The lower ends of three fuses in a 480 V, 100 A switch, with their contacts and cable lugs, are carried by this insulating base. Sizes in mm from the earthed steel back panel, behind the middle contact.

- Panel: M5 threads 58 right and 42 left, both 0.5 below.
- Contacts: three at 44 pitch, seated 23.5 in front of the panel, each with 4.2 tapping screws 17 above and 39.5 below.
- Lugs: 16 wide, 18 high, on the contacts' feet, 24.5 below. An M5 screw with an 11 washer holds each from behind and must clamp metal only. Lugs must not turn while cables are tightened.
- Fuse bodies: 34 diameter, axis 50 in front of the panel, starting 13 above; to be supported.
- Insulation: at least 5.5 through air; 2,200 V for 60 s.
- Contacts run hot in 40 °C air.
- Quantity: 3,000 a year.

Hot copper is screwed straight to this part, so it is compression-moulded from BMC, a glass-filled polyester thermoset that does not soften and resists tracking. Walls and ribs have draft, with no undercuts.

A 4.5 mm deck stands on 3 mm walls, hollow behind. Bosses under it take the tapping screws.

The left panel screw falls behind a live contact. Both screws are therefore sunk 18 mm below the deck; with about 5 mm of head and washer, 13 mm of air remains.

Fuses of 34 mm at 44 mm pitch leave 10 mm between them. A barrier 3.6 mm thick at its root takes the middle, with 3.2 mm of air each side, and rises 47 mm, past the fuses' axis.

Ribs 8 mm high and 16.4 mm apart stop each lug from turning. A 12 mm hole behind it passes the washer, so the screw clamps copper to lug with no plastic between. Low rests 9.5 mm high support the fuse bodies.

The part in CadQuery (millimetres):

```python
"""Load base, seen from the front: X to the right, Y up, Z forward.
The panel's face is at Z = 1.5, and the middle contact at X = 12.5, Y = 127.
The variables left and right name the edges as seen from behind: X = 81 and X = -48.5."""

import cadquery as cq

SHEET = 1.5
CENTRE = 20.5  # X of the switch's middle pole; the middle fuse stands 8 to its left
LOAD_SCREWS = [(CENTRE + y, 126.5) for y in (50, -50)]
M5_CLEAR = 5.5
POLE_PITCH = 44
DRAFT = 0.5
POLES = [CENTRE + POLE_PITCH * i for i in (1, 0, -1)]
BARRIERS = [CENTRE + POLE_PITCH * i for i in (0.5, -0.5)]
DECK, DECK_T, WALL, BARRIER_TOP, LOAD_SEAT = 25, 4.5, 3, 72, 7
FUSE_D = 34
FUSE_X = 51.5
FUSE_SHIFT = 8
LINE_CLIP_Z = 302
FUSES, FUSE_BARRIERS = [y - FUSE_SHIFT for y in POLES], [y - FUSE_SHIFT for y in BARRIERS]
LOAD_CLIP_Z = LINE_CLIP_Z - 175
LUG = (16, 18, 35)
LUG_Z = LOAD_CLIP_Z - 24.5
LOAD_SCREW_ZS = (LOAD_CLIP_Z + 17, LUG_Z - 15)
PILOT_D = 3.4
CONICAL_M5 = (11, 5.3, 1.2)


def level(z):
    return cq.Workplane("XY", origin=(0, 0, z))


def span(z, x0, x1, y0, y1):
    """Rectangle between its edges."""
    return level(z).center((x0 + x1) / 2, (y0 + y1) / 2).rect(x1 - x0, y1 - y0)


def cells(wall, left, right, barriers):
    """The three pole chambers between walls of that thickness."""
    edges = [left - wall / 2, *barriers, right + wall / 2]
    return [(low + wall / 2, high - wall / 2) for high, low in zip(edges, edges[1:])]


def fuse_rests():
    return (
        level(DECK)
        .pushPoints([(y, LOAD_CLIP_Z + 30) for y in FUSES])
        .rect(14, WALL)
        .extrude(FUSE_X - FUSE_D / 2 - DECK, taper=DRAFT)
    )


def load_counterbores():
    return level(DECK).pushPoints(LOAD_SCREWS).circle(6.2).extrude(LOAD_SEAT - DECK, taper=DRAFT)


left, right, low, high = LOAD_SCREWS[0][0] + 10.5, FUSES[2] - FUSE_D / 2, LUG_Z - 26, LOAD_CLIP_Z + 45
clip_screws = [(y, z) for y in FUSES for z in LOAD_SCREW_ZS]

base = span(DECK, right, left, low, high).extrude(SHEET - DECK, taper=DRAFT)
for cell in cells(WALL, left, right, FUSE_BARRIERS):
    base = base.cut(
        span(SHEET, *cell, low + WALL, high - WALL).extrude(DECK - DECK_T - SHEET, taper=DRAFT)
    )
for places, r, down in ((LOAD_SCREWS, 9.5, SHEET), (clip_screws, 5, 11)):
    base = base.union(level(DECK).pushPoints(places).circle(r).extrude(down - DECK, taper=DRAFT))
for y in FUSE_BARRIERS:
    base = base.union(
        span(DECK, y - 1.8, y + 1.8, low + 1, high - 1).extrude(BARRIER_TOP - DECK, taper=DRAFT)
    )
base = base.union(
    level(DECK)
    .pushPoints([(y + s * (LUG[0] / 2 + 3.2), LUG_Z) for y in FUSES for s in (1, -1)])
    .rect(6, LUG[1])  # they keep the lugs from turning
    .extrude(8, taper=DRAFT)
)
base = base.union(fuse_rests()).cut(load_counterbores())
for places, d in ((LOAD_SCREWS, M5_CLEAR), ([(y, LUG_Z) for y in FUSES], CONICAL_M5[0] + 1)):
    base = base.cut(level(DECK).pushPoints(places).circle(d / 2).extrude(-DECK))
base = base.cut(level(DECK).pushPoints(clip_screws).circle(PILOT_D / 2).extrude(-12, taper=DRAFT))

result = base
```
